A short link in a demolition robot's tool linkage pushes and pulls with up to 60 kN between two parallel hinge hubs, 200 mm apart. The hubs are steel tubes, 55 mm outside and 142 mm long, and a pair of equal side members, one near each end of the tubes, has to join them rigidly enough for both to be bored afterwards. Rubble strikes the link from all sides; 80 members are needed a year.

Each of the two members takes 30 kN. A flat plate does this with no bending in its own plane, since the force runs straight from hub to hub.

I use 10 mm S355 with round ends of 39 mm radius. Beside a hub's hole 22.6 mm of width is left, so even without help from the weld the stress is 30,000 / (22.6 x 10) = 133 MPa. The sides run straight between the ends at the full 78 mm, which also resists buckling and blows.

The holes are 55.4 mm, a loose fit on the tubes. That lets the hubs slide in and be welded all round, and boring after welding corrects their position. The plate therefore needs no machining. Laser cutting gives the whole shape, and tumbling takes the sharpness off the edges before welding and paint.

The model, in CadQuery:

```python
"""Link plate."""

import cadquery as cq

RING_D = {30: 55, 40: 70}
WELD_GAP = 0.4  # a ring or tube is this much smaller than the cut hole that it is welded into
LINK_LENGTH = 200
EAR_T = 10

result = (
    cq.Workplane("XY")
    .pushPoints([(LINK_LENGTH / 2, 0)])
    .slot2D(LINK_LENGTH + 2 * 39, 2 * 39)
    .extrude(EAR_T)
    .faces(">Z")
    .workplane(origin=(0, 0, 0))
    .pushPoints([(0, 0), (LINK_LENGTH, 0)])
    .hole(RING_D[30] + WELD_GAP)
)
```
